Each toy robot runs on two driven wheels with soft tyres. Yours is the hard wheel inside the tyre, 200,000 a year.

Datum is the shoulder on the steel axle, counting outward. The axle's end is 2 mm thick, knurled and 5.9 mm long. The gear cover ends 0.2 mm inboard of the shoulder. The slot in the body leaves room from 0.8 mm inboard to 6.8 mm outboard.

The tyre is 40 mm across and 4.2 mm wide, with a 33 mm bore as moulded. Six keys, 3 mm wide and evenly spaced, stand 1.1 mm inward from the bore. It will be stretched on by hand and must neither creep round nor walk off sideways.

The wheel carries 2.7 N, transmits up to 93 N mm when the motor stalls, and has to survive a 900 mm drop. It runs on household floors.

The tyre needs holding in two directions. Sideways it lies between two flanges of 37 mm, in a groove 4.2 mm wide. It has to stretch from 33 to 37 mm to pass them, about 12 percent, which a soft tyre allows by hand. The flanges stay 1.5 mm inside the tread, so they don't touch the floor. The 34 mm rim keeps the tyre stretched by 1 mm.

Against creep, six notches 3.2 mm wide take the keys. They open through the outer flange, so the mould forms them along its pull. This cuts the rim into six segments, and a rib 1.2 mm thick and 2.8 mm high ties each one to the hub. A 1.5 mm disc closes the inner side.

Acetal is tough and springy enough to grip the knurled axle in a 1.94 mm bore. The hub uses the whole 6 mm width for that grip.

The model, in build123d:

```python
"""Wheel."""

import math
from functools import cache
from build123d import *

THIN_WALL = 1.5
RIB = 1.2
DRAFT = 1.0
PLAY = 0.2
LEAD_IN = 0.3
PIN_PRESS_D = 1.94
RIM_D = 34
FLANGE_D = 37
FLANGE_T = 0.9
WHEEL_W = 6
TYRE_KEYS, TYRE_KEY_W, TYRE_KEY_H = 6, 3, 1.3


def outline(corners, radius=0.0, inset=0.0):
    """A polygon in XY, set in by inset, with one radius for all corners or one for each."""
    area = sum(a[0] * b[1] - b[0] * a[1] for a, b in zip(corners, [*corners[1:], corners[0]]))
    radii = list(radius) if isinstance(radius, (list, tuple)) else [radius] * len(corners)
    points, edges, runs = [Vector(*c) for c in corners], [], []
    for before, here, after, r in zip([points[-1], *points], points, [*points[1:], points[0]], radii):
        u, v = (here - before).normalized(), (after - here).normalized()
        turn = math.atan2(u.cross(v).Z, u.dot(v))
        inward = Vector(-u.Y - v.Y, u.X + v.X) / (1 + u.dot(v)) * math.copysign(1, area)
        here = here + inward * inset
        r = max(r - inset * math.copysign(1, turn * area), 0.3) if r else 0
        back = r * math.tan(abs(turn) / 2)
        runs.append((here - u * back, here + v * back, u if r else None))
    for (start, end, way), (following, _, _) in zip(runs, [*runs[1:], runs[0]]):
        if way:
            edges.append(Edge.make_tangent_arc(start, way, end))
        edges.append(Edge.make_line(end, following))
    return Wire(edges)


def box_corners(u0, u1, v0, v1):
    return [(u0, v0), (u1, v0), (u1, v1), (u0, v1)]


def station(axis, at):
    """The plane square to an axis: its own x and y are (y, z) for x, (x, z) for y and (x, y) for z."""
    return {"x": Plane.YZ.offset(at), "y": Plane.XZ.offset(-at), "z": Plane.XY.offset(at)}[axis]


def prism(corners, axis, start, end, radius=0.0, inset=0.0, draft=0.0):
    """An outline drawn along an axis from start to end, growing smaller by the draft angle."""
    if not draft:
        return Solid.extrude(Face(station(axis, start) * outline(corners, radius, inset)), station(axis, end).origin - station(axis, start).origin)
    taper = abs(end - start) * math.tan(math.radians(draft))
    return Solid.make_loft([station(axis, start) * outline(corners, radius, inset), station(axis, end) * outline(corners, radius, inset + taper)], ruled=True)


def half_profile(corners, radius=0.0):
    """The sketch of a round shape, from its (radius, height) corners."""
    return Face(Plane.XZ * outline(corners, radius))


def turned(corners, radius=0.0, at=Plane.XY):
    """A round shape about the Z of plane `at`."""
    return at * Solid.revolve(half_profile(corners, radius), 360, Axis.Z)


def chamfered_bore(d, start, end):
    """A hole along z with a lead-in at both ends."""
    r = d / 2
    return turned([(0, start), (r + LEAD_IN, start), (r, start + LEAD_IN), (r, end - LEAD_IN), (r + LEAD_IN, end), (0, end)])


def tyre_groove(reach):
    """The (radius, height) corners of the groove between the wheel's flanges, out to that radius."""
    low, high = FLANGE_T, WHEEL_W - FLANGE_T
    return [(reach, low - 0.1), (FLANGE_D / 2, low - 0.1), (RIM_D / 2, low), (RIM_D / 2, high), (FLANGE_D / 2, high + 0.1), (reach, high + 0.1)]


@cache
def make_wheel():
    """The tyre lies between two flanges, and its keys in the rim's notches."""
    flange, inside, hub = FLANGE_D / 2, RIM_D / 2 - TYRE_KEY_H, 2.7
    with BuildPart() as wheel:
        revolve(half_profile([(0, 0), (flange, 0), (flange, WHEEL_W), (inside, WHEEL_W), (inside - 0.1, THIN_WALL), (hub + 0.1, THIN_WALL), (hub, WHEEL_W), (0, WHEEL_W)]), Axis.Z)
        add([turned(tyre_groove(flange + 1)), chamfered_bore(PIN_PRESS_D, 0, WHEEL_W)], mode=Mode.SUBTRACT)
        notch = prism(box_corners(inside - 0.6, flange + 1, -(TYRE_KEY_W + PLAY) / 2, (TYRE_KEY_W + PLAY) / 2), "z", FLANGE_T + 0.05, WHEEL_W + 1, draft=-DRAFT)
        spoke = prism(box_corners(hub - 0.6, inside + 0.4, -RIB / 2, RIB / 2), "z", THIN_WALL, THIN_WALL + 2.8)
        with PolarLocations(0, TYRE_KEYS):
            add(notch, mode=Mode.SUBTRACT)
        with PolarLocations(0, TYRE_KEYS, 180 / TYRE_KEYS):
            add(spoke)
    return wheel.part


result = make_wheel()
```
